A circuit breaker for 250 V DC has to put out arcs of up to 6 kA. A magnet blows the arc into a stack of ten of these parts, which must pull it in, cut it into short arcs and cool it.

The stack stands in a U of 0.5 mm fibre sheet. Distances run from the inside of its rear wall towards the open mouth, where the arc enters:
- The side walls are 12.8 mm apart inside and end at 16.2 mm.
- For each part, both side walls have slots 2 mm long and 0.8 mm high, centred at 4 and 13.5 mm. The next part follows 1.6 mm on.
- The rear wall has gas vents. Its inside corners have a 0.8 mm radius.
- Ledges of the case end the room at 17.3 mm. The case walls outside the sheet are 15 mm apart.

Gas pressure must not shake the stack loose. Indoor use, 10 million parts a year.

The arc has to be drawn in, so the plate must be magnetic: steel DC01. A V-notch faces the mouth, about 8.2 mm wide and 6.1 mm deep, and the arc's own field pulls it towards the rounded root.

The plate is 0.8 mm thick to fill its slots, which leaves 0.8 mm of air to the next one. Its rear edge stops 1 mm short of the fibre wall. That clears the 0.8 mm corners and lets gas reach the vents.

Four tabs, 2 mm wide, pass through the side walls. Their ends are then staked to 2.6 mm, so they cannot slip back through the slots and the sheet cannot spread. Over the tabs the plate measures 14.6 mm, which leaves 0.2 mm to the case on each side.

A flat outline at ten million a year calls for stamping, and soft steel lets the tabs be staked cold. The plating is 5 µm of nickel against rust; zinc would boil off in the arc at about 900 °C.

The part in FreeCAD (millimetres):

```python
"""Splitter plate, drawn with its four tabs already staked over the fibre sheet.

Y runs from the plate's rear edge towards the mouth. The inside of the sheet's rear wall is at Y = -1.
"""

import math

import FreeCAD as App
import Part
from FreeCAD import Vector


def symmetric(corners):
    """The corners, followed by their mirror images across Y."""
    return corners + [(-x, *rest) for x, *rest in reversed(corners) if x]


SIDE = 8.8
WALL = 1.3
FLOOR = SIDE - WALL
PLATE_T = 0.8
PLATE_W = 12.8
PLATE_L = 16.2
TABS = (3, 12.5)
TAB_W = 2
TAB_TIP = FLOOR - 0.2
STAKED_W = 2.6
WRAP_T = 0.5


def outline(corners):
    """A face through corners (x, y) or (x, y, radius)."""
    points = [Vector(x, y, 0) for x, y, *_ in corners]
    # Each corner is a single point, or the start, middle and end of its arc
    bends = []
    for i, (x, y, *radius) in enumerate(corners):
        point = points[i]
        if radius:
            r = radius[0]
            back = (points[i - 1] - point).normalize()
            ahead = (points[(i + 1) % len(points)] - point).normalize()
            half_angle = back.getAngle(ahead) / 2
            setback = r / math.tan(half_angle)
            inward = (back + ahead).normalize()
            bends.append([point + back * setback,
                          point + inward * (r / math.sin(half_angle) - r),
                          point + ahead * setback])
        else:
            bends.append([point])

    edges = []
    for i, bend in enumerate(bends):
        edges.append(Part.LineSegment(bends[i - 1][-1], bend[0]).toShape())
        if len(bend) == 3:
            edges.append(Part.Arc(*bend).toShape())
    return Part.Face(Part.Wire(edges))


def plate_corners(tab_end):
    """The outline of a splitter plate; tab_end holds the corners of half a tab's end."""
    half = [(PLATE_W / 2, -TAB_W / 2), *tab_end]
    tab = half + [(x, -y, *radius) for x, y, *radius in reversed(half)]
    return symmetric([(PLATE_W / 2, 0, 0.5), *[(x, y + at, *radius) for at in TABS for x, y, *radius in tab],
                      (PLATE_W / 2, PLATE_L, 0.5), (3.8, PLATE_L, 0.5), (0, PLATE_L - 7, 0.8)])


outside = PLATE_W / 2 + WRAP_T
profile = outline(plate_corners([(outside, -TAB_W / 2), (outside, -STAKED_W / 2), (TAB_TIP, -STAKED_W / 2, 0.3)]))
plate = profile.translated(Vector(0, 0, -PLATE_T / 2)).extrude(Vector(0, 0, PLATE_T))

result = plate
Part.show(result)
```
